This part closes the right-hand gear chamber of a toy robot and holds the outer ends of everything in it. The frame's open edge lies 11.5 mm from the robot's middle plane. Positions are from the wheel axle, rearward and up; depths are from the middle plane.

The frame's wall is 1 mm thick. At the open edge its outside is a belt round circles of radius 6.75 at the axle, 7.25 at both gear pins, 3.5 at (10.2, 22.8) and (2.7, 22.8), and 3 at (−9.3, 14.0) and (−9.3, −0.6). A hollow of radius 1.5 at (8.3, 0) draws it in behind the axle.

- Axle: 1.5 mm, turning. Its inner bearing spans depths 0.5 to 3.3, the wheel's middle is at 17, and its hub starts at 14.9. Under the wheel the axle is knurled to 1.6 mm, and this end passes through the cover as it goes on. Inside, the axle carries a gear 10.9 mm across from 6.6 to 8.75, and a cam of up to 5.2 mm radius from there to 11.35.
- Gear pins: 1 mm, ending at 10.5, at (2.4, 6.6) and (6.4, 12.8). Their gears end at 8.2 and 6.1.
- Motor: 12 mm can with flats 10 mm apart, at (6.4, 20.0), from 6.7 to 21.7, with a 4.5 mm bearing boss and tags 8.4 mm apart on its outer end.
- Arm pin: 1.5 mm, ending at 14.5, at (−8.5, 9.5).
- Screw bosses in the frame, for 1.7 mm tapping screws: (−2.7, 19.6) and (−10.6, 0.2).

The wheel may take 50 N. Yearly need: 50,000.

An axle, three pins and a motor end here, so one injection moulding in ABS carries them all and keeps their distances fixed by the tool.

The plate is 1.2 mm thick. A hood over the motor has 0.14 mm of clearance around the can at its mouth. An inner end exactly at the can's rear face would stop the can but not clamp it: a can 0.1 mm short would be loose by as much, and one 0.1 mm long would hold the cover off the frame. So the inner end lies 0.3 mm beyond the can's rear face and carries four pointed crush ribs, 0.5 mm high, above and below the window. A can of true length crushes them by 0.2 mm, and they take up 0.2 mm either way. Both screws lie ahead of the motor, and the thin plate would lift before the ribs give, so the hood must be pressed home while the screws are driven. A window in the hood's end lets the tags through.

The axle runs in a bore of 1.65 mm, 3.1 mm long. With 50 N on the overhung wheel the bore takes 50 × 15.1 / 11.15 = 68 N, or 68 / (1.5 × 3.1) = 15 MPa, which ABS bears at rest. A cone stiffens the boss's root.

Inner bosses reach to 0.15 mm from the gears and set their end play. The pin holes are blind, so the pins can't leave. The arm's pin sits 3 mm deep, with 0.7 mm spare for its length. Three pegs inside the frame's wall centre the cover before the two screws go in.

The part in build123d (millimetres):

```python
"""Right cover, made as the left one's mirror image.

x runs rearward and y up, with the wheel axle at x = -11.5, y = 9. z = 0 is the robot's middle plane, and the brief's depths run toward -z.
"""

import math
from build123d import *

DRAFT = 0.5
LEAD_IN = 0.3
SIDES = (1, -1)
UP = (Align.CENTER, Align.CENTER, Align.MIN)
CLEAR_D = 1.9
BOSS_D = 3.6
PEG_D = 1.6
WHEEL_X, WHEEL_R, WHEEL_Y, WHEEL_W = -11.5, 9, 17, 3.4
AXLE_D = 1.5
MODULE = 0.4
MOTOR_TEETH = 8
SMALL_TEETH = 9
LARGE_TEETH = 28
OUTPUT_TEETH = 26
SHIFT = 0.4
STAGE_ANGLES = (70, 57, 90)
GEAR_W = 1.6
SMALL_W = 2.1
PIN_D, PIN_L, PIVOT_D, PIVOT_L = 1, 10, 1.5, 14
RUNNING = 0.15
PIN_PLAY = 0.04
CAM_CLEAR = 0.55
CASE_HALF = 11.5
CASE_WALL = 1
CASE_R = 7.25
BELLY_R = 6.75
HOLLOW_R = 1.5
COVER_T = 1.2
HOLE_FLOOR = 0.5
END_PLAY = 0.15
PIN_BOSS_D = 2.85
TIP_ROOM = 0.3
FIRST_AT = 2.4
SECOND_AT = 4.5
OUTPUT_AT = 6.6
MOTOR_AT = 6.7
CAM_AT = SECOND_AT + GEAR_W + SMALL_W + CAM_CLEAR
NOSE_X, NOSE_R, NOSE_ZS = -20.8, 3, (23, 8.4)
CASE_SCREWS = [(-14.2, 28.6), (-22.1, 9.2)]
MOTOR_D = 12
MOTOR_FLATS = 10
MOTOR_L = 15
MOTOR_TAG_X = 4.2
CRUSH_ROOM, CRUSH_H = 0.3, 0.5  # room behind the motor, and height of the ribs that bridge it
PIVOT = (-20, 18.5)


def sin(angle):
    return math.sin(math.radians(angle))


def cos(angle):
    return math.cos(math.radians(angle))


def tan(angle):
    return math.tan(math.radians(angle))


def polar(radius, angle):
    return Vector(radius * cos(angle), radius * sin(angle))


AXLE = Vector(WHEEL_X, WHEEL_R)
SECOND = AXLE + polar(MODULE * (SMALL_TEETH + OUTPUT_TEETH) / 2, STAGE_ANGLES[0])
FIRST = SECOND + polar(MODULE * (SMALL_TEETH + LARGE_TEETH) / 2, STAGE_ANGLES[1])
MOTOR = FIRST + polar(MODULE * (MOTOR_TEETH + LARGE_TEETH) / 2, STAGE_ANGLES[2])
COVER_OUT = CASE_HALF + COVER_T
MOTOR_END = MOTOR_AT + MOTOR_L
HOOD_END = MOTOR_END + CRUSH_ROOM


def level(z):
    return Plane.XY.offset(z)


def pins(places, d, root, tip, draft=DRAFT):
    """Bosses or cored holes along z, d across at the tip and growing toward the root; up to 3 long they are straight."""
    length, way = abs(tip - root), math.copysign(1, tip - root)
    planes = [Plane((*tuple(p)[:2], root), z_dir=(0, 0, way)) for p in places]
    if length <= 3 or not draft:
        return [Solid.make_cylinder(d / 2, length, plane) for plane in planes]
    return [Solid.make_cone(d / 2 + length * tan(draft), d / 2, length, plane) for plane in planes]


def holes(places, d, mouth, floor, draft=DRAFT, lead_in=LEAD_IN):
    """Cored holes with a lead-in at the mouth."""
    way = math.copysign(1, floor - mouth)
    cones = [Solid.make_cone(d / 2 + lead_in, d / 2 - 0.1, lead_in + 0.1, Plane((*tuple(p)[:2], mouth), z_dir=(0, 0, way))) for p in places]
    return pins(places, d, mouth, floor, draft) + cones


def case_plan(inset=0.0):
    """The case's outline: a belt round the gears, the motor and the nose at the front, drawn in behind the axle like the frame."""
    top = MOTOR.Y + MOTOR_FLATS / 2 + 1.3
    rounds = [(AXLE, BELLY_R), (AXLE + Vector(BELLY_R + HOLLOW_R + 0.05, 0), -HOLLOW_R), (SECOND, CASE_R), (FIRST, CASE_R)]
    rounds += [(Vector(MOTOR.X + s * (CASE_R - 3.5), top - 3.5), 3.5) for s in SIDES]
    rounds += [(Vector(NOSE_X, z), NOSE_R) for z in NOSE_ZS]
    normals = []
    for (a, ra), (b, rb) in zip(rounds, rounds[1:] + rounds[:1]):
        normals.append(math.degrees(math.atan2((b - a).Y, (b - a).X) - math.acos((ra - rb) / (b - a).length)))
    edges = []
    for k, (centre, r) in enumerate(rounds):
        start, sweep = normals[k - 1], (normals[k] - normals[k - 1] + 180) % 360 - 180
        arc = [centre + polar(r - inset, start + sweep * f) for f in (0, 0.5, 1)]
        following, radius = rounds[(k + 1) % len(rounds)]
        edges += [Edge.make_three_point_arc(*arc), Edge.make_line(arc[2], following + polar(radius - inset, normals[k]))]
    return Face(Wire(edges))


def motor_plan(grow=0.0):
    """The section of an N20 motor can."""
    with BuildSketch() as can:
        Circle(MOTOR_D / 2 + grow)
        Rectangle(2 * MOTOR_D, MOTOR_FLATS + 2 * grow, mode=Mode.INTERSECT)
    return can.face()


def gear_room(centre, teeth, start, end):
    """What a large gear sweeps, with room for its play; a boss beside it is relieved so far."""
    return pins([centre], MODULE * (teeth + 2 - 2 * SHIFT) + 2 * TIP_ROOM, start, end, 0)[0]


def make_left_cover():
    """Closes a gear chamber, carries the outer ends of the shafts and clamps the motor in its cup"""
    at_motor = lambda z: Pos(MOTOR.X, MOTOR.Y, z)
    with BuildPart() as cover:
        extrude(case_plan().moved(Pos(0, 0, CASE_HALF)), COVER_T)
        extrude(motor_plan(1.2).moved(at_motor(COVER_OUT)), HOOD_END + COVER_T - COVER_OUT, taper=DRAFT)
        extrude(motor_plan(0.14).moved(at_motor(CASE_HALF)), HOOD_END - CASE_HALF, taper=DRAFT, mode=Mode.SUBTRACT)
        extrude(motor_plan(0.14 + LEAD_IN).moved(at_motor(CASE_HALF)), LEAD_IN + 0.1, taper=45, mode=Mode.SUBTRACT)
        # Two pointed ribs crush against the can's rear face; the window parts them into four.
        for x in [MOTOR.X + s * 2.5 for s in SIDES]:
            with BuildSketch(Plane.XZ.offset(-MOTOR.Y)):
                with BuildLine():
                    Polyline((x - 0.3, HOOD_END + 0.1), (x, HOOD_END - CRUSH_H), (x + 0.3, HOOD_END + 0.1), (x - 0.3, HOOD_END + 0.1))
                make_face()
            extrude(amount=4, both=True)
        with BuildSketch(level(HOOD_END - CRUSH_H - 0.1)):
            with Locations(MOTOR):
                RectangleRounded(2 * MOTOR_TAG_X + 1.8, 6, 1.5)
        extrude(amount=2, mode=Mode.SUBTRACT)
        for centre, at in ((FIRST, FIRST_AT), (SECOND, SECOND_AT)):
            end = at + GEAR_W + SMALL_W + END_PLAY
            add(pins([centre], PIN_BOSS_D, CASE_HALF, end)[0] - gear_room(AXLE, OUTPUT_TEETH, OUTPUT_AT, CAM_AT + END_PLAY + TIP_ROOM))
            add(holes([centre], PIN_D + PIN_PLAY, end, HOLE_FLOOR + PIN_L + 0.3, 0, 0.15), mode=Mode.SUBTRACT)
        bearing_end = WHEEL_Y - WHEEL_W / 2 - 0.7
        add(pins([AXLE], BOSS_D + 0.2, COVER_OUT, bearing_end))
        with Locations((AXLE.X, AXLE.Y, COVER_OUT)):
            Cone(BOSS_D + 0.6, BOSS_D / 2, 1.1, align=UP)
        add(holes([AXLE], AXLE_D + RUNNING, CASE_HALF, bearing_end, 0), mode=Mode.SUBTRACT)
        # The arm's pin enters 3 deep, and has 0.7 of room for the scatter of its length.
        pivot_end = HOLE_FLOOR + PIVOT_L + 0.7
        add(pins([PIVOT], BOSS_D, COVER_OUT, pivot_end + 1))
        add(holes([PIVOT], PIVOT_D + PIN_PLAY, CASE_HALF, pivot_end, 0), mode=Mode.SUBTRACT)
        add(pins(CASE_SCREWS, CLEAR_D, CASE_HALF, COVER_OUT), mode=Mode.SUBTRACT)
        # Three pegs centre it inside the frame's wall.
        reach = CASE_R - CASE_WALL - 0.08 - PEG_D / 2
        pegs = [FIRST + polar(reach, -10), SECOND + polar(reach, -38), Vector(NOSE_X, NOSE_ZS[0]) + polar(reach + NOSE_R - CASE_R, 140)]
        add(pins(pegs, PEG_D, CASE_HALF, CASE_HALF - 1.5))
        chamfer(cover.edges().filter_by_position(Axis.Z, CASE_HALF - 1.51, CASE_HALF - 1.49).filter_by(GeomType.CIRCLE), LEAD_IN)
    return cover.part


with BuildPart() as cover:
    add(make_left_cover().mirror(Plane.XY))

result = cover.part
```
